Upright on the hinged side of a cupboard door filled with level twigs; visible, low-cost, rustic. One pattern should serve left and right doors: 200 a year.

From the door's hinge edge, front face and mid-height:
- Door height 586 mm.
- Hinges at 178 up and down: leaves 50 × 25 × 2 mm, flush in the edge, pins 3.5 in front of the face, three 3 × 25 screws each, 13 from the pin.
- Cross rails meet it 80 in, centred 256.5 up and down. Tenons 43 high, 9.5 thick, 32 long, 12.5 back.
- Twigs 8 to 11 thick, stacked 439 high, reach 11.5 past the rails' shoulders. They load from behind, against 10 mm sponge tape that needs 20 to 50% squeeze.
- A strip covers tape and twigs; its 3 mm screws reach 17 mm in, 59 from the hinge edge, at mid-height and 180 up and down.
- Upper hinge pull: 293 N.
- Router cutter: 8 mm.

I make it of pine, 80 × 25 × 586 mm, sawn and routed. Everything is symmetrical about mid-height, so turning the stile end for end suits the other door.

The twigs set the inner edge. A rebate 12 mm wide and 16 deep, routed from that edge over 440 mm and open behind, leaves a 9 mm ledge in front. Behind an 8 mm twig the tape has 8 mm, and behind an 11 mm one it has 5: 20 and 50% squeeze, so no twig needs its own socket.

Mortises are round-ended slots 9.7 mm wide, 52.7 long and 33 deep. Their straight part is as long as the square tenon, so its corners need no rounding.

On the other edge, seats 2 mm deep take the hinge leaves and stop 3.4 mm short of the back face. Each hinge screw sees 293 × 25 / (3 × 12) = 203 N and has a 2 × 25.5 mm pilot. The strip's pilots are 18 mm deep and don't break through the front.

CAD program (OpenSCAD, mm):

```openscad
// Hinge stile. The origin is the block's centre: hinge edge at x = -40, front face at y = -12.5.

$fn = 96;

HEIGHT = 750;
POST = 57;
RAIL = 38;
FOOT = 25;
FIT = 0.2;     // play at the glue faces
END_ROOM = 1;  // room at sawn ends, so that shoulders close
RELIEF = 8;
TOP_THICK = 38;
GAP = 3;
DOOR_STILE = 80;
DOOR_RAIL = 73;
DOOR_THICK = 25;
DOOR_MORTISE = 9.7;
DOOR_TENON = 32;
DOOR_SHOULDER = 15;
// width and depth of the rebate behind each stile
TWIG_HOLD = 12;
TWIG_REBATE = 16;
STRIP_SCREW = 21;
STRIP_PITCH = 180;
HINGE_LENGTH = 50;
HINGE_PITCH = 356;
KNUCKLE = 7;
LEAF = 25;
LEAF_THICK = 2;
LEAF_CORNER = 4;
LEAF_SCREWS = 3;
LEAF_SCREW = 13;
LEAF_PITCH = 18;
LEAF_PILOT = [2, 25.5];  // diameter, depth
SCREW_PILOT = [2, 18];   // diameter, depth
CASE_TOP = HEIGHT - TOP_THICK;
FLOOR_Z = FOOT + POST;
OPENING = CASE_TOP - RAIL - FLOOR_Z;
DOOR_HIGH = OPENING - 2 * GAP;
FIELD_HIGH = DOOR_HIGH - 2 * DOOR_RAIL;
HINGE_Y = -KNUCKLE / 2;
eps = 0.01;  // overlap of cutters past the faces they open

function row(count, pitch, middle = 0) =
    [for (n = [0 : count - 1]) middle + (n - (count - 1) / 2) * pitch];

HINGE_Z = row(2, HINGE_PITCH);
DOOR_RAIL_Z = row(2, DOOR_HIGH - DOOR_RAIL);
STRIP_SCREW_Z = row(3, STRIP_PITCH);

module rounded_rect(size, r) {
    offset(r = r) offset(delta = -r) square(size, center = true);
}

// Upright slot; length is overall.
module slot(length, width) {
    hull()
        for (y = row(2, length - width))
            translate([0, y]) circle(d = width);
}

// Extrudes a profile drawn in y and z along +x.
module extrude_x(length) {
    rotate([90, 0, 90]) linear_extrude(length) children();
}

// Room for the leaves, with the pin along z, and for the screws that hold them.
module hinge_seats() {
    translate([-DOOR_STILE / 2 - eps, HINGE_Y - DOOR_THICK / 2, 0])
        for (z = HINGE_Z) {
            translate([0, 0, z])
                extrude_x(LEAF_THICK + eps)
                    rounded_rect([2 * LEAF + FIT, HINGE_LENGTH + FIT], LEAF_CORNER);
            for (at = row(LEAF_SCREWS, LEAF_PITCH, z))
                translate([0, LEAF_SCREW, at])
                    rotate([0, 90, 0])
                        cylinder(d = LEAF_PILOT[0], h = LEAF_PILOT[1] + eps);
        }
}

// Mortised and rebated from its +x edge; the rebate is open behind, between the rails.
module door_stile() {
    difference() {
        cube([DOOR_STILE, DOOR_THICK, DOOR_HIGH], center = true);

        // rebate
        translate([DOOR_STILE / 2 - TWIG_HOLD, DOOR_THICK / 2, 0])
            extrude_x(TWIG_HOLD + eps)
                rounded_rect([2 * TWIG_REBATE, FIELD_HIGH], RELIEF / 2);

        // mortises
        for (z = DOOR_RAIL_Z)
            translate([DOOR_STILE / 2 - DOOR_TENON - END_ROOM, 0, z])
                extrude_x(DOOR_TENON + END_ROOM + eps)
                    slot(DOOR_RAIL - 2 * DOOR_SHOULDER + DOOR_MORTISE, DOOR_MORTISE);

        // pilots
        for (z = STRIP_SCREW_Z)
            translate([DOOR_STILE / 2 - STRIP_SCREW, DOOR_THICK / 2 + eps, z])
                rotate([90, 0, 0])
                    cylinder(d = SCREW_PILOT[0], h = SCREW_PILOT[1] + eps);
    }
}

difference() {
    door_stile();
    hinge_seats();
}
```
